This deck closes the hull of a tracked robot and carries its electronics box, two body shells and the rear switches. Datum: middle of the upper face; x left, y rearward, mm.

- Corner posts, M5: (±123, ±190). Mast posts, 20 square, pass at (±123, ±70).
- Box feet, M4: (±108, ±38). They are rubber mounts 10 high. Its cable gland hangs through at (-28, 48): the cap nut is 29 across, and the hexagon, 35 across, ends 5 above the deck.
- Shells, M4 from below: (±128, ±230).
- Battery, 180 x 110, lifts out at (0, -135).
- Gearmotors lift out singly within x ±98, y 91 to 185. Key access from above at (±117, 150).
- Rear controls face y = 240. 34 down: 22 mm switch at x 0, 16 mm socket at 52. 76 down: 22 mm fuse at -52, 16 mm fuses at 0 and 52.
- The hull's rear floor lies 100 down.
- Side walls end at x ±137.8.
- Load: two 4 kg shells, 1 kg box. Snow, meltwater.
- One a year.

Almost everything here is a hole in one plane, plus a row of controls at right angles to it. One sheet of 5052-H32, 2.28 mm thick, does both: laser-cut, with the 200 mm wide control panel folded down at the rear on a 2.5 mm radius. 5052 takes that bend without cracking, and the fold stiffens the rear edge. Reliefs 3 mm wide end the bend cleanly.

The panel is 104 mm deep, so it reaches 4 mm past the rear floor and sheds water outside it. The sheet is 275.5 x 480 mm, flush with the side walls and long enough for the shells' screws.

The battery gets a 190 x 118 mm window and the gearmotors share one of 206 x 104. The mast posts pass in notches open to the edge, because a closed hole would leave a strip under 4 mm wide. The gland has a 42 mm hole, so its cap nut passes with 6.5 mm all round as the box is set down, and its hexagon passes too if the gland is changed from below.

The part in build123d (millimetres):

```python
"""Deck. Drawn upside down, with the switch panel folded up."""

from build123d import *

THIN = 2.28
PLATE = 4.76
BEND_R = 2.5
CLEAR = {3: 3.4, 4: 4.5, 5: 5.5, 6: 6.6, 8: 9}
BAR = 20
FRAME_W = 266
FRAME_L = 400
POST_X, POST_Y, MAST_Y = (FRAME_W - BAR) / 2, (FRAME_L - BAR) / 2, 70
CORNER_POSTS = [(s * POST_X, y) for s in (1, -1) for y in (-POST_Y, POST_Y)]
DECK_L = 480
THUMB_AT = (128, 230)
PANEL_W, PANEL_H, SWITCH_DROP, PANEL_HOLE = 200, 104, 34, 22.3  # rear panel with a 22 mm hole to IEC 60947-5-1
CHARGE_X, SOCKET_HOLE = 52, 16.2  # the charging socket beside the main switch
FUSE_DROP = 76
LUG_PITCH, TEETH, LUGS = 60, 12, 22
AXLE_Y = (LUGS - TEETH) * LUG_PITCH / 4
INNER_X = FRAME_W / 2 + PLATE
GEAR_X = 98
GEAR_BOX = 70
SET_SCREW_X = 117
PACK = (180, 110, 120)
PACK_Y = -135
BOX = (200, 150, 72)
BOX_FEET = (216, 76)
GLAND_Z = 52
GLAND_ROOM = 42
GLANDS = [((BOX[0] / 2, 0, GLAND_Z), (1, 0, 0)), ((-BOX[0] / 2, 0, GLAND_Z), (-1, 0, 0)), ((-28, 48, 0), (0, 0, -1))]
CUT = Mode.SUBTRACT


def grid(x, y):
    return [(s * x / 2, t * y / 2) for s in (1, -1) for t in (1, -1)]


def holes(d, points):
    with Locations(*points):
        Circle(d / 2, mode=CUT)


def window(at, size, radius=6):
    with Locations(at):
        RectangleRounded(*size, radius, mode=CUT)


def flange(edge, out, shape):
    """Folds a flange up from a THIN sheet on z = 0. edge: where the bend begins; out: the way it leaves the sheet; shape: a sketch along the edge and up from the underside."""
    out, rise = Vector(out), BEND_R + THIN
    face = Plane(Vector(edge) + out * rise, x_dir=Vector(0, 0, 1).cross(out), z_dir=out)
    root = shape.edges().sort_by(Axis.Y)[0].bounding_box()
    extrude(face * shape, -THIN)
    with BuildSketch(Plane(Vector(edge) + face.x_dir * root.min.X + Vector(0, 0, rise), x_dir=(0, 0, -1), z_dir=-face.x_dir)) as bend:
        Circle(rise)
        Circle(BEND_R, mode=CUT)
        Rectangle(rise, rise, align=Align.MIN, mode=Mode.INTERSECT)
    extrude(bend.sketch, root.size.X, dir=face.x_dir)


def tab(width, height):
    """The outline of a plain flange."""
    with BuildSketch() as shape:
        with Locations((0, BEND_R + THIN)):
            Rectangle(width, height - BEND_R - THIN, align=(Align.CENTER, Align.MIN))
        fillet(shape.vertices().group_by(Axis.Y)[-1], 5)
    return shape.sketch


with BuildSketch() as panel:
    add(tab(PANEL_W, PANEL_H))
    holes(PANEL_HOLE, [(0, SWITCH_DROP), (-CHARGE_X, FUSE_DROP)])
    holes(SOCKET_HOLE, [(CHARGE_X, SWITCH_DROP), (0, FUSE_DROP), (CHARGE_X, FUSE_DROP)])
x, y, _ = GLANDS[2][0]
with BuildPart() as deck:
    with BuildSketch():
        RectangleRounded(2 * INNER_X, DECK_L, 6)
        with Locations((0, DECK_L / 2)):
            Rectangle(PANEL_W, 2 * (BEND_R + THIN), mode=CUT)
        with Locations(*[(s * (PANEL_W + 3) / 2, DECK_L / 2) for s in (1, -1)]):
            SlotOverall(16, 3, rotation=90, mode=CUT)  # bend reliefs
        with GridLocations(2 * POST_X + BAR, 2 * MAST_Y, 2, 2):
            RectangleRounded(2 * BAR + 2, BAR + 2, 2, mode=CUT)
        window((0, PACK_Y), (PACK[0] + 10, PACK[1] + 8), 4)
        window((0, AXLE_Y - 12), (2 * GEAR_X + 10, GEAR_BOX + 34))  # drawn inward off its shaft, a gearmotor lifts out here with its torque arm
        holes(12, [(s * SET_SCREW_X, AXLE_Y) for s in (1, -1)])  # for the set screws' key
        holes(GLAND_ROOM, [(-x, y)])
        holes(CLEAR[5], CORNER_POSTS)
        holes(CLEAR[4], grid(*BOX_FEET) + grid(2 * THUMB_AT[0], 2 * THUMB_AT[1]))
    extrude(amount=THIN)
    flange((0, DECK_L / 2 - BEND_R - THIN, 0), (0, 1, 0), panel.sketch)

result = deck.part
```
